- Joins the presser foot of a yarn hardness tester to its stem and guides the sleeve the user pushes.
- Datum: the stem's end face. Above it is a socket 13.5 mm across and 12 mm deep. Three M2 cone-point screws enter it radially, 2.3 mm above the face.
- Below: the foot plate's 15.0 mm bore, 6.3 mm deep, ending on a ledge 29.5 mm below the datum.
- Between them, a sleeve with a 15 mm PTFE-lined bush slides 2.5 mm. The user needs a mark level with its top 1.8 mm below the datum.
- A 10 mm ball moves inside and may wander 0.1 mm.
- A spring pulls the plate away from the stem with up to 11 N; the yarn pushes back with 12.5 N.
- The foot is removed for cleaning and must return to the same height within 0.04 mm.
- 3,000 a year, no lubricant.

Returning to the same height calls for a hard shoulder, not a clamp. The pilot, 13.47 mm across and 11.5 mm long, enters the socket, and the shoulder lands on the stem. A groove with 45° flanks sits 2.15 mm above the shoulder, 0.15 mm lower than the screws. Their cones therefore bear on its upper flank and pull the shoulder tight.

I turn it from 303 stainless, which needs no coating on the sliding surface. That surface is 14.96 mm, 0.04 mm under the bush. The lower 6.3 mm is 15.04 mm and presses into the plate, which holds it against the 11 N spring.

The 10.8 mm bore leaves 0.4 mm round the ball. The thinnest wall, at the screw groove, is 0.85 mm. A shallow second groove, centred 1.8 mm below the shoulder, is the user's mark.

The model, in FreeCAD:

```python
"""Foot tube, upright, its lower end on the plate's ledge at z = 0; the stem's end face is at z = 29.5."""

import FreeCAD as App
import Part
from FreeCAD import Vector

STROKE = 2.5
FACE_Z = STROKE
EDGE = 0.3  # chamfer on turned edges
PLATE_H = 7.3
LEDGE_H = 1
BODY_H = 20.7
BODY_TRAVEL = 2.5
BODY_Z = FACE_Z + PLATE_H + BODY_TRAVEL
TUBE_D, TUBE_BORE, TUBE_L, TUBE_PLAY, TUBE_TIGHT = 15, 10.8, 41, 0.04, 0.04
TUBE_Z = FACE_Z + LEDGE_H
WAIST_D, WAIST_W, WAIST_DROP = 12.5, 0.6, 0.15  # the set screws' cones bear on this groove's upper flank and draw the tube's shoulder tight
INDEX_TRAVEL, INDEX_D, INDEX_W = 1.8, 14.7, 0.5  # at 12.5 N the sleeve's top is level with the middle of this groove
STEM_Z = BODY_Z + BODY_H
SOCKET_D = 13.5
SOCKET_PLAY = 0.03
SET_H = 2.3


def turned(*corners):
    """A round piece from the corners of its half section: diameter, height and, if it has one, chamfer."""
    points = [Vector(c[0] / 2, 0, c[1]) for c in corners]
    section = []
    for i, (corner, point) in enumerate(zip(corners, points)):
        if len(corner) == 3:
            for neighbour in (points[i - 1], points[(i + 1) % len(points)]):
                section.append(point + (neighbour - point).normalize() * corner[2])
        else:
            section.append(point)
    face = Part.Face(Part.makePolygon(section + [section[0]]))
    return face.revolve(Vector(0, 0, 0), Vector(0, 0, 1), 360)


slide, press, pilot = TUBE_D - TUBE_PLAY, TUBE_D + TUBE_TIGHT, SOCKET_D - SOCKET_PLAY
seat, shoulder = PLATE_H - LEDGE_H, STEM_Z - TUBE_Z
tube = turned((TUBE_BORE, 0), (press, 0, EDGE), (press, seat), (slide, seat), (slide, shoulder), (pilot, shoulder), (pilot, TUBE_L, EDGE), (TUBE_BORE, TUBE_L))

# grooves with 45 degree flanks
for d, z, width in ((WAIST_D, SET_H - WAIST_DROP, WAIST_W), (INDEX_D, -INDEX_TRAVEL, INDEX_W)):
    middle = shoulder + z
    tube = tube.cut(turned((d, middle - width / 2), (d + 2, middle - width / 2 - 1), (d + 2, middle + width / 2 + 1), (d, middle + width / 2)))

result = tube
Part.show(result)
```
